Each mower charges through two of these, so 200,000 a year are needed, each carrying 2.5 A at 25.2 V in damp air. An M3 screw clamps the contact under a flat roof; with the datum where the screw's axis meets that roof, two ribs 7.4 mm apart run along both sides, and a wall stands 47 mm behind. The dock's flat tongue slides in from the front, toward that wall, with its track 3 mm below the roof, and must be pressed with about 3 N. A seal 6.1 mm across lies in the roof round the screw and has to be covered.

A spring that also carries current points to phosphor bronze, blanked from 0.5 mm strip, formed, and nickel-plated against the damp. At 7 mm wide it covers the seal and has 0.2 mm of play to each rib, which keep it from turning as the screw is tightened.

The foot is flat for 11 mm. From there a 32 mm leg falls at 12°, away from the entering tongue, so the tongue slides under a slope, lifts it and can't catch an edge. The tip turns up again and leaves a round bend to rub on the track.

Free, that bend hangs 7.1 mm below the roof, and the tongue lifts it 4.1 mm. The force is 3 x 110,000 x 0.073 x 4.1/31.3³ = 3.2 N. The stress at the foot is 3.2 x 31.3/0.29 = 345 MPa, which hard-rolled bronze takes without setting. The tip ends 41 mm behind the screw, clear of the wall.

The roof sets the tip's length. The lift tilts the bend by 1.5 x 4.1/31.3 = 0.2 rad, or 11°, so the tip then rises at 23°. The end of a 7 mm tip would stand 0.2 mm above the roof: it would strike after 3.9 mm of lift, and from there the force would climb far past 3 N. The tip is therefore 5 mm long, which leaves 0.5 mm under the roof.

The part in CadQuery (millimetres):

```python
"""Contact. A charging strip, drawn free: the dock's tongue lifts it 4 mm, with 3 N. Its screw is the origin, and z = 0 the roof of the dock's recess."""

import math
import cadquery as cq


def polar(r, degrees, x=0, y=0):
    return x + r * math.cos(math.radians(degrees)), y + r * math.sin(math.radians(degrees))


def edge_at(x, z):
    """Selects the strip's crosswise edge through a corner of its profile."""
    return cq.selectors.NearestToPointSelector((x, 0, z))


CONTACT_T, CONTACT_W, CONTACT_BEND, CONTACT_R, CONTACT_FOOT, CONTACT_HOLE = 0.5, 7, 12, 2, 6, 3.2
CONTACT_LEGS = (11, 32, 5)   # foot, falling leg, rising tip, which stays under the roof when the tongue lifts it

knee = (CONTACT_FOOT - CONTACT_LEGS[0], -CONTACT_T / 2)
low = polar(CONTACT_LEGS[1], 180 + CONTACT_BEND, *knee)
tip = polar(CONTACT_LEGS[2], 180 - CONTACT_BEND, *low)

# the strip's two sides, half its thickness off the middle line, with mitred corners
knee_miter = CONTACT_T / 2 / math.cos(math.radians(CONTACT_BEND / 2))
low_miter = CONTACT_T / 2 / math.cos(math.radians(CONTACT_BEND))
knee_top, knee_bottom = (polar(s * knee_miter, 90 + CONTACT_BEND / 2, *knee) for s in (1, -1))
low_top, low_bottom = (polar(s * low_miter, 90, *low) for s in (1, -1))
tip_top, tip_bottom = (polar(s * CONTACT_T / 2, 90 - CONTACT_BEND, *tip) for s in (1, -1))

contact = (
    cq.Workplane("XZ")
    .polyline([
        (CONTACT_FOOT, 0), knee_top, low_top, tip_top,
        tip_bottom, low_bottom, knee_bottom, (CONTACT_FOOT, -CONTACT_T),
    ])
    .close()
    .extrude(CONTACT_W / 2, both=True)
    # inside of the bends
    .edges(edge_at(*knee_bottom) + edge_at(*low_top))
    .fillet(CONTACT_R)
    # outside of the bends
    .edges(edge_at(*knee_top) + edge_at(*low_bottom))
    .fillet(CONTACT_R + CONTACT_T)
    .cut(cq.Workplane("XY").circle(CONTACT_HOLE / 2).extrude(1, both=True))
)

result = contact
```
